This link joins shoulder and elbow of a 20 kg robot, 300 a year; the axes are parallel, 630 mm apart. Both reducers' outputs end in one plane, the datum. The shoulder's is Ø150 with a Ø70 pilot and 21 M8 threads within a 120 mm circle, the elbow's Ø112 with a Ø40 pilot and 18 M6 within 84 mm. Peak torques are 2,300 and 1,020 N m; the offset forearm and its load add up to 110 N m of twist, and the base axis up to 1,225 more when it swings them with this link upright. Each output also has a dowel hole, 8 mm at the shoulder and 6 at the elbow, and a grease way that needs a plugged port through the link. An 8 mm gauge pin through the link finds each axis's zero, and two plastic plates, 46 x 30 mm, are screwed to its outer face. A 37 mm conduit runs along the link, 62 mm outside the datum in bought holders 81 and 600 mm above the shoulder, and 58 mm outside it between them. On the reducers' side, end stops push with 25 kN at 119 mm from the shoulder axis and 15 kN at 93 mm from the elbow's. Splash and chips occur. The shop's mill can't take 800 mm.

Twist and bending together call for a closed box, and the conduit can run inside it. The arm is sand-cast in ductile iron round one core, with 10 mm walls. Iron bends less than half as far as aluminium of the same outline.

At the waist it is 96 mm wide and 84 deep. Even the full 2,300 N m on about 69,000 mm³ gives only 33 MPa, and 1,335 N m of twist about 11 MPa of shear in the box, so stiffness sets the section.

Each end opens outward in a pocket, through which the screws go in and the conduit enters or leaves. The pocket floors are 24 mm plates that take the screw heads in counterbores. Hubs of 95 and 69 mm radius surround the reducers' outputs.

Cast oblong lugs, 18 mm wide, about 36 long at the shoulder and 26 at the elbow, meet the end stops; their roots stay below 200 MPa.

The casting is 794 mm long, so it goes out to a machining centre with 1,000 mm of travel. Both reducer seats are milled there in one holding, which makes them coplanar, and their pilots and dowel holes are bored in the same holding. A surface grinder's wheel would hit the stop lugs, which stand 26 mm above the seats.

CAD program (FreeCAD, mm):

```python
"""Upper arm. The origin is on the shoulder axis and z runs to the elbow's; the datum, where both reducers' outputs end, is y = -92, and the outside looks to -y.

J1 is the base's upright axis, J2 the shoulder's, J3 the elbow's.
"""

import math
import FreeCAD as App
import Part
from FreeCAD import Vector

SHOULDER_X, SHOULDER_Z = 155, 485  # J2 from J1 and from the floor
ARM_LENGTH = 630  # J2 to J3
STOCK = 3  # machining stock on castings
DRAFT = 1.5
LEAD = 0.5  # lead-in chamfer
PITCH = {5: 0.8}
TAP_DRILL = {5: 4.2}
CLEARANCE = {6: 6.6, 8: 9}
COUNTERBORE = {6: 11, 8: 14}
CORD = 2
GROOVE_DEPTH = 1.5
PORT_RING = 11  # bore of the O-ring where a grease way crosses a flange
ARROW = (20, 14, 1)  # the arrows that are cast into the arm, and show an axis's two ways: length, width, depth
ZERO_PIN = 8


def polar(radius, angle):
    return radius * math.cos(math.radians(angle)), radius * math.sin(math.radians(angle))


def narrowing(length, taper):
    return length * math.tan(math.radians(taper))


def at_elbow(spots):
    return [(x, ARM_LENGTH + z) for x, z in spots]


def drilled(y, spots, d, depth):
    """Cutters for holes at (x, z) in the face at y; a negative depth goes to -y."""
    way = Vector(0, math.copysign(1, depth), 0)
    return [Part.makeCylinder(d / 2, abs(depth), Vector(x, y, z), way) for x, z in spots]


def tapped(y, spots, m, depth):
    """A blind thread is drilled three pitches deeper."""
    return drilled(y, spots, m, depth) + drilled(y, spots, TAP_DRILL[m], depth + 3 * PITCH[m])


def cleared(y, spots, m, depth, head):
    """Clearance holes for screws of size m; head is the depth of a counterbore."""
    return drilled(y, spots, CLEARANCE[m], depth) + drilled(y, spots, COUNTERBORE[m], head)


def reamed(y, spots, d, depth):
    """H7 holes for dowels, to -y; a blind reamed hole is drilled one millimetre deeper."""
    return drilled(y, spots, d, -depth) + drilled(y, spots, d - 0.2, -depth - 1)


def bore(y, z, d, depth):
    """A seat with a lead-in, to -y."""
    lead = Part.makeCone(d / 2, d / 2 + LEAD, LEAD, Vector(0, y - LEAD, z), Vector(0, 1, 0))
    return drilled(y, [(0, z)], d, -depth) + [lead]


def arc(a, b, c):
    return Part.Arc(a, b, c).toShape()


def lug_outline(y, first, second):
    """Two circles, each (x, z, radius), and what lies between their tangents."""
    (x1, z1, r1), (x2, z2, r2) = first, second
    way = math.degrees(math.atan2(z2 - z1, x2 - x1))
    spread = math.degrees(math.acos((r1 - r2) / math.hypot(x2 - x1, z2 - z1)))

    def point(x, z, r, turn):
        dx, dz = polar(r, way + turn)
        return Vector(x + dx, y, z + dz)

    a, b, c = [point(x1, z1, r1, turn) for turn in (spread, 180, -spread)]
    d, e, f = [point(x2, z2, r2, turn) for turn in (-spread, 0, spread)]
    return Part.Wire([arc(a, b, c), Part.makeLine(c, d), arc(d, e, f), Part.makeLine(f, a)])


def rounded_outline(y, points, radius, inset=0):
    """A polygon of (x, z) points with rounded corners, then offset inwards."""
    corners = [Vector(x, y, z) for x, z in points]
    arcs = []
    for k, corner in enumerate(corners):
        u = (corners[k - 1] - corner).normalize()
        v = (corners[(k + 1) % len(corners)] - corner).normalize()
        half = u.getAngle(v) / 2
        inwards = (u + v).normalize()
        centre = corner + inwards * (radius / math.sin(half))
        setback = radius / math.tan(half)
        scale = (radius - inset) / radius
        arcs.append((centre + (corner + u * setback - centre) * scale,
                     centre - inwards * (radius - inset),
                     centre + (corner + v * setback - centre) * scale))
    edges = []
    for k, (a, b, c) in enumerate(arcs):
        edges += [arc(a, b, c), Part.makeLine(c, arcs[(k + 1) % len(arcs)][0])]
    return Part.Wire(edges)


J2_SEAT_SPOTS = (120, 5, 14.5, 90)
J3_SEAT_SPOTS = (84, 4, 17, 60)
EAR = (160, 617)
OUTPUT_Y, PILOT_HEIGHT = -92, 4


def screw_groups(outer, count, step, inner):
    """Three groups of screws, one on each post of the carrier."""
    return [polar(r, post + turn) for post in (30, 150, 270)
            for r, turn in [(outer / 2, step * (k - (count - 1) / 2)) for k in range(count)] + [(inner / 2, -20), (inner / 2, 20)]]


J2_REDUCER = dict(carrier_d=150, pilot_d=70, spots=screw_groups(*J2_SEAT_SPOTS), port=polar(46, 210))  # size 100N
J3_REDUCER = dict(carrier_d=112, pilot_d=40, spots=screw_groups(*J3_SEAT_SPOTS), port=polar(32, 90))  # size 42N


def output_dowel(unit):
    """It lets the arm go on in one position only, with its port over the carrier's grease way."""
    return [polar(math.hypot(*unit["spots"][0]), 330)]


HOLDER_SCREWS = [(33, 0), (-33, 0)]
HUB_RADIUS, TOP_RADIUS, WAIST = 95, 69, 48
ARM_BACK, ARM_PARTING, ARM_FACE, ARM_FLOOR = -96, -140, -180, -116  # depths
ARM_WALL, FACE_TAPER, BACK_TAPER, ARM_EDGE = 10, 10, 3, 12
SHOULDER_POCKET = ((0, 0, 75), (0, 89, 46))
ELBOW_POCKET = ((0, ARM_LENGTH, 50.5), (0, 558, 39))
LOWER_HOLDER_Z, UPPER_HOLDER_Z = 81, 600
PLATE_Z = (228, 446)
PLATE_SCREWS = [(10, 0), (-10, 0)]
LUG_D, LUG_END = 18, -66
LUGS = [(polar(119, 159.5), polar(119, 151)), (polar(119, 111.5), polar(119, 120)),  # the two centres of each oblong stop lug: two for J2, one for J3
        [(x, ARM_LENGTH + z) for x, z in (polar(93, -89), polar(93, -84))]]
LUG_EAR = [polar(134, 145), polar(134, 165.5), polar(70, 190), polar(60, 140)]  # carries the rear stop lug
ARM_ARROWS_Z, ARM_ARROWS_APART = 173, 24
J3_ZERO = polar(95, -112)
ARM_PORTS = [J2_REDUCER["port"]] + at_elbow([J3_REDUCER["port"]])
HUB_PLATE = OUTPUT_Y - ARM_FLOOR
ARM_HOLES = [
    cleared(ARM_FLOOR, J2_REDUCER["spots"], 8, HUB_PLATE, head=8),
    cleared(ARM_FLOOR, at_elbow(J3_REDUCER["spots"]), 6, HUB_PLATE, head=6),
    reamed(OUTPUT_Y, output_dowel(J2_REDUCER), 8, 10),
    reamed(OUTPUT_Y, at_elbow(output_dowel(J3_REDUCER)), 6, 8),
    drilled(ARM_BACK, [(EAR[0] - SHOULDER_X, EAR[1] - SHOULDER_Z)] + at_elbow([J3_ZERO]), ZERO_PIN, -(ARM_WALL + 1)),
    drilled(ARM_FLOOR, ARM_PORTS, 10, HUB_PLATE) + drilled(ARM_FLOOR, ARM_PORTS, 16, 3),
    drilled(OUTPUT_Y, ARM_PORTS, PORT_RING + 2 * CORD, -GROOVE_DEPTH),  # with the rings in the pilots, they keep the grease from the screw holes
    drilled(ARM_BACK, [(0, 101), (-16, 549)], 8, ARM_FLOOR - ARM_BACK),
    tapped(ARM_FLOOR, [(x, z) for z in (LOWER_HOLDER_Z, UPPER_HOLDER_Z) for x, _ in HOLDER_SCREWS], 5, 11),
    drilled(ARM_FACE, [(x, z) for z in PLATE_Z for x, _ in PLATE_SCREWS], 5, ARM_WALL)]


def middle(edge):
    return edge.valueAt((edge.FirstParameter + edge.LastParameter) / 2)


def near(a, b):
    return abs(a - b) < 0.1


def arm_outline(y, inset=0):
    """Two hubs, and a hollow arc that touches both on each side."""
    def heights(r):
        return [math.sqrt((r + hub) ** 2 - (r + WAIST) ** 2) for hub in (HUB_RADIUS, TOP_RADIUS)]

    low, high = 500, 5000
    for _ in range(60):
        radius = (low + high) / 2
        low, high = (radius, high) if sum(heights(radius)) < ARM_LENGTH else (low, radius)
    x, z = radius + WAIST, heights(radius)[0]
    lower = (HUB_RADIUS - inset) / math.hypot(x, z)
    upper = (TOP_RADIUS - inset) / math.hypot(x, z - ARM_LENGTH)
    ax, az = x * lower, z * lower
    bx, bz = x * upper, ARM_LENGTH + (z - ARM_LENGTH) * upper
    a, b = Vector(ax, y, az), Vector(bx, y, bz)
    c, d = Vector(-bx, y, bz), Vector(-ax, y, az)
    return Part.Wire([
        arc(d, Vector(0, y, inset - HUB_RADIUS), a),
        arc(a, Vector(WAIST - inset, y, z), b),
        arc(b, Vector(0, y, ARM_LENGTH + TOP_RADIUS - inset), c),
        arc(c, Vector(inset - WAIST, y, z), d)])


def arm_beam(inset):
    """The arm's waisted beam; with an inset, the room inside it."""
    front, back = ARM_FACE + inset, ARM_BACK - inset
    beam = Part.makeLoft([
        arm_outline(front, inset + narrowing(ARM_PARTING - front, FACE_TAPER)),
        arm_outline(ARM_PARTING, inset),
        arm_outline(back, inset + narrowing(back - ARM_PARTING, BACK_TAPER))], True, True)
    rims = [e for e in beam.Edges if near(e.CenterOfMass.y, front) or near(e.CenterOfMass.y, back)]
    return beam.makeFillet(ARM_EDGE - inset / 2, rims)


def arm_body():
    pieces = []
    for z, unit in ((0, J2_REDUCER), (ARM_LENGTH, J3_REDUCER)):  # seats of the reducers' outputs
        seat = Part.makeCone(unit["carrier_d"] / 2 + 2, unit["carrier_d"] / 2 + 1, OUTPUT_Y + STOCK - ARM_BACK + 2)
        seat.Placement = App.Placement(Vector(0, ARM_BACK - 2, z), App.Rotation(Vector(1, 0, 0), -90))
        pieces.append(seat)
    pieces.append(Part.makeLoft([
        rounded_outline(ARM_PARTING - 4, LUG_EAR, 9, narrowing(4, 20)),
        rounded_outline(ARM_PARTING, LUG_EAR, 9),
        rounded_outline(ARM_BACK - 3, LUG_EAR, 9, narrowing(ARM_BACK - 3 - ARM_PARTING, 2))], True, True))
    for lug in LUGS:
        foot = LUG_D / 2 + 0.7
        end = foot - narrowing(LUG_END - ARM_BACK + 8, DRAFT)
        pieces.append(Part.makeLoft([
            lug_outline(ARM_BACK - 8, *[(x, z, foot) for x, z in lug]),
            lug_outline(LUG_END, *[(x, z, end) for x, z in lug])], True, True))
    body = arm_beam(0).fuse(pieces).removeSplitter()

    # two triangles that point away from each other
    length, width, depth = ARROW
    start = ARM_ARROWS_APART / 2
    for way in (1, -1):
        arrow = [(way * x, ARM_ARROWS_Z + way * z) for x, z in ((start, -width / 2), (start + length, 0), (start, width / 2))]
        body = body.cut(Part.makeLoft([
            rounded_outline(ARM_FACE, arrow, 1),
            rounded_outline(ARM_FACE + depth, arrow, 1, narrowing(depth, 20))], True, True))

    def around_seat(m):
        return abs(m.y - ARM_BACK) < 0.6 and any(
            near(math.hypot(m.x, m.z - z), unit["carrier_d"] / 2 + 1.8)
            for z, unit in ((0, J2_REDUCER), (ARM_LENGTH, J3_REDUCER)))

    def around_lug(m):
        if not ARM_BACK - 6 < m.y < ARM_BACK + 1:
            return False
        for (x1, z1), (x2, z2) in LUGS:
            spine = Part.makeLine(Vector(x1, m.y, z1), Vector(x2, m.y, z2))
            if abs(spine.distToShape(Part.Vertex(m))[0] - LUG_D / 2 - 0.5) < 0.2:
                return True
        return False

    body = body.makeFillet(3, [e for e in body.Edges if around_seat(middle(e))])
    return body.makeFillet(2, [e for e in body.Edges if around_lug(middle(e))])


def arm_room():
    height = UPPER_HOLDER_Z - LOWER_HOLDER_Z - 70
    room = arm_beam(ARM_WALL).common(
        Part.makeBox(200, 200, height, Vector(-100, ARM_PARTING - 100, (LOWER_HOLDER_Z + UPPER_HOLDER_Z - height) / 2)))
    for pocket in (SHOULDER_POCKET, ELBOW_POCKET):
        mouth = Part.Face(lug_outline(ARM_FLOOR, *pocket)).extrude(Vector(0, ARM_FACE - ARM_FLOOR, 0))
        mouth = mouth.makeFillet(2.5, [e for e in mouth.Edges if near(e.CenterOfMass.y, ARM_FLOOR)])
        room = room.fuse(mouth)
    return room.removeSplitter()


arm = arm_body().cut(arm_room())
for z, unit in ((0, J2_REDUCER), (ARM_LENGTH, J3_REDUCER)):
    # takes the stock off the seat, then bores it
    arm = arm.cut(drilled(OUTPUT_Y, [(0, z)], unit["carrier_d"] + 6, STOCK))
    arm = arm.cut(bore(OUTPUT_Y, z, unit["pilot_d"], PILOT_HEIGHT + GROOVE_DEPTH))
for holes in ARM_HOLES:
    arm = arm.cut(holes)

result = arm.removeSplitter()
Part.show(result)
```
